The user presses, turns and pulls this V-0 insulating part to change a mains fuse, and it must cover the holder's mouth. Taking the holder's front face as datum, with the cap locked: the mouth is 12.7 mm wide and 2.1 deep in a 17.5 mm collar, and nothing may stand more than 10 mm in front or exceed 20 mm in diameter. A metal sleeve of 0.5 mm strip is carried inside, its floor's underside 2.5 mm in front; the floor has a dish 0.7 mm deep towards the user, 2.6 mm wide at its bottom and widening to 4 mm at the floor, with a 1.6 mm hole, and the fuse stands on the floor's other side. Two opposite legs, 3 mm wide with corners on an 8.2 mm circle, run back from the floor, joined from 1.3 mm in front by a 7.7 mm tube. The knob must stop on the collar after 1.1 mm, under a 30 N push; 500,000 a year.

Mains parts and fingers meet here, so I take PBT-GF30 V0, moulded along the axis. The 48 grip ribs taper from 16.2 to 15.6 mm towards the face, which lets them draw, and a 16.4 mm rim lands on the collar. The face is 7.6 mm in front of it when locked.

The back is cored out to leave a wall of about 1.5 mm. In the middle a boss holds the sleeve, bored 0.08 mm tight for its tube, with relief for the legs' corners and a slot that keys them against turning. Six ribs on the boss reach 12.4 mm and centre the cap in the mouth with 0.15 a side.

A press fit alone would not hold the sleeve for sure. A 1.5 mm post passes through its hole and is melted to a head 0.6 mm high. The dish takes that head, which ends 0.1 mm below the fuse's seat. A cross of ribs supports the dish from behind.

The model, in FreeCAD:

```python
"""Knob. z = 0 is the face."""

from math import hypot, radians, tan
import FreeCAD as App
import Part
from FreeCAD import Vector

FUSE_D = 6.35
SLOT_PLAY = 0.1
DRAFT, PRESS = 0.5, 0.08  # degrees; interference of the sleeve's open-seamed tube in its seat
SEAT_Z = 5.1
KNOB_D, KNOB_FACE_D, KNOB_L, KNOB_RIM, KNOB_NOSE = 16.4, 14.5, 6.5, 1.2, 0.9
RIBS, RIB_FRONT_D, RIB_REAR_D, FLUTE_D, FLUTE_DEPTH = 48, 15.6, 16.2, 0.7, 0.3
PUSH = 1.1  # the gap between knob and collar, which meet when the cap is pressed home
KNOB_WALL, SKIRT_D, BOSS_D, BOSS_L = 1.5, 12.8, 10.2, 8.3
POST_D, HEAD_H, GUIDES, GUIDE_D, GUIDE_T = 1.5, 0.6, 6, 12.4, 0.9
SLEEVE_D = 7.7
SLEEVE_L = 8.1
SLEEVE_T = 0.5
SLEEVE_BEND = 0.4
LEG_W = 3
DISH_D = 2.6
DISH_H = 0.7
LEG_PLAY = 0.05
WING_Z = 1.2
KNOB_Z = -PUSH - KNOB_L
SLEEVE_Z = SEAT_Z + SLEEVE_T - SLEEVE_L
LEG_X = FUSE_D / 2 + LEG_PLAY
LEG_CORNER_R = hypot(LEG_X - SLEEVE_BEND, LEG_W / 2) + SLEEVE_BEND + SLEEVE_T

ORIGIN, Z_AXIS = Vector(0, 0, 0), Vector(0, 0, 1)


def polar_array(shape, count):
    return [shape.rotated(ORIGIN, Z_AXIS, 360 * i / count) for i in range(count)]


def drafted_bar(length, width, top_z, draft):
    """A bar along x that stands on the knob's wall; width is that of its top."""
    top = width / 2
    foot = top + (top_z - KNOB_WALL) * tan(radians(draft))
    points = [(-foot, KNOB_WALL), (foot, KNOB_WALL), (top, top_z), (-top, top_z), (-foot, KNOB_WALL)]
    profile = Part.makePolygon([Vector(-length / 2, y, z) for y, z in points])
    return Part.Face(profile).extrude(Vector(length, 0, 0))


rim_z, seat_r, floor_z = KNOB_L - KNOB_RIM, (SLEEVE_D - PRESS) / 2, SLEEVE_Z - KNOB_Z
section = Part.makePolygon([Vector(x, 0, z) for x, z in [
    (0, 0), (KNOB_FACE_D / 2, 0), (RIB_FRONT_D / 2 - FLUTE_DEPTH - 0.05, KNOB_NOSE), (RIB_FRONT_D / 2, KNOB_NOSE),
    (RIB_REAR_D / 2, rim_z), (KNOB_D / 2, rim_z), (KNOB_D / 2, KNOB_L), (SKIRT_D / 2 + 0.2, KNOB_L), (SKIRT_D / 2, KNOB_WALL),
    (BOSS_D / 2, KNOB_WALL), (BOSS_D / 2 - 0.1, BOSS_L), (seat_r + 0.2, BOSS_L), (seat_r, BOSS_L - 0.3), (seat_r, KNOB_WALL),
    (0, KNOB_WALL), (0, 0),
]])
knob = Part.Face(section).revolve(ORIGIN, Z_AXIS, 360)
corners = [
    Vector(r, 0, z)
    for r, z in ((KNOB_FACE_D / 2, 0), (SKIRT_D / 2, KNOB_WALL), (BOSS_D / 2, KNOB_WALL), (seat_r, KNOB_WALL))
]
knob = knob.makeFillet(0.4, [
    edge for edge in knob.Edges
    if len(edge.Vertexes) == 1 and any(edge.Vertexes[0].Point.isEqual(corner, 1e-4) for corner in corners)
])

# the flutes between the ribs follow the taper
flute = Part.makeLoft([
    Part.Wire(Part.makeCircle(FLUTE_D / 2, Vector(d / 2 + FLUTE_D / 2 - FLUTE_DEPTH, 0, z), Z_AXIS))
    for z, d in ((KNOB_NOSE, RIB_FRONT_D), (rim_z, RIB_REAR_D))
], True)
knob = knob.cut(polar_array(flute, RIBS))

# ribs that centre the cap in the collar's mouth
guide_profile = Part.makePolygon([Vector(x, -GUIDE_T / 2, z) for x, z in [
    (seat_r + 0.8, KNOB_WALL), (SKIRT_D / 2 + 0.4, KNOB_WALL), (SKIRT_D / 2 + 0.4, KNOB_L), (GUIDE_D / 2, KNOB_L),
    (GUIDE_D / 2 - 0.02, BOSS_L), (seat_r + 0.8, BOSS_L), (seat_r + 0.8, KNOB_WALL),
]])
guide = Part.Face(guide_profile).extrude(Vector(0, GUIDE_T, 0))
knob = knob.fuse(polar_array(guide, GUIDES))

# room for the corners of the sleeve's legs
leg_room = Part.makeCylinder(LEG_CORNER_R + SLOT_PLAY / 2, BOSS_L, Vector(0, 0, floor_z)).common(
    Part.makeBox(BOSS_D, 2 * LEG_W, BOSS_L, Vector(-BOSS_D / 2, -LEG_W, floor_z))
)
knob = knob.cut(leg_room)

# a ledge seats the sleeve's tube, and its slot keys the legs
ledge_h = floor_z + WING_Z - KNOB_WALL
ledge_base = Vector(0, 0, KNOB_WALL)
bore_r = LEG_X + SLOT_PLAY / 2
ledge = (
    Part.makeCylinder(seat_r + 0.5, ledge_h, ledge_base)
    .cut(Part.makeCone(bore_r - ledge_h * tan(radians(DRAFT)), bore_r, ledge_h, ledge_base))
    .cut(drafted_bar(BOSS_D, LEG_W + 1.5 * SLOT_PLAY, floor_z + WING_Z, -DRAFT))
)
knob = knob.fuse(ledge)

# a cross of ribs bears the sleeve's dish
rib = drafted_bar(SLEEVE_D + 1, GUIDE_T, floor_z - DISH_H, DRAFT)
knob = knob.fuse(rib.fuse(rib.rotated(ORIGIN, Z_AXIS, 90)))

# the post is melted to a head, which lies below the fuse's seat
head_z = floor_z - DISH_H + SLEEVE_T
head = Part.makeCone(DISH_D / 2, DISH_D / 2 + HEAD_H, HEAD_H, Vector(0, 0, head_z))
post = Part.makeCylinder(POST_D / 2, head_z - KNOB_WALL, Vector(0, 0, KNOB_WALL))
knob = knob.fuse(post.fuse(head))

result = knob.removeSplitter()
Part.show(result)
```
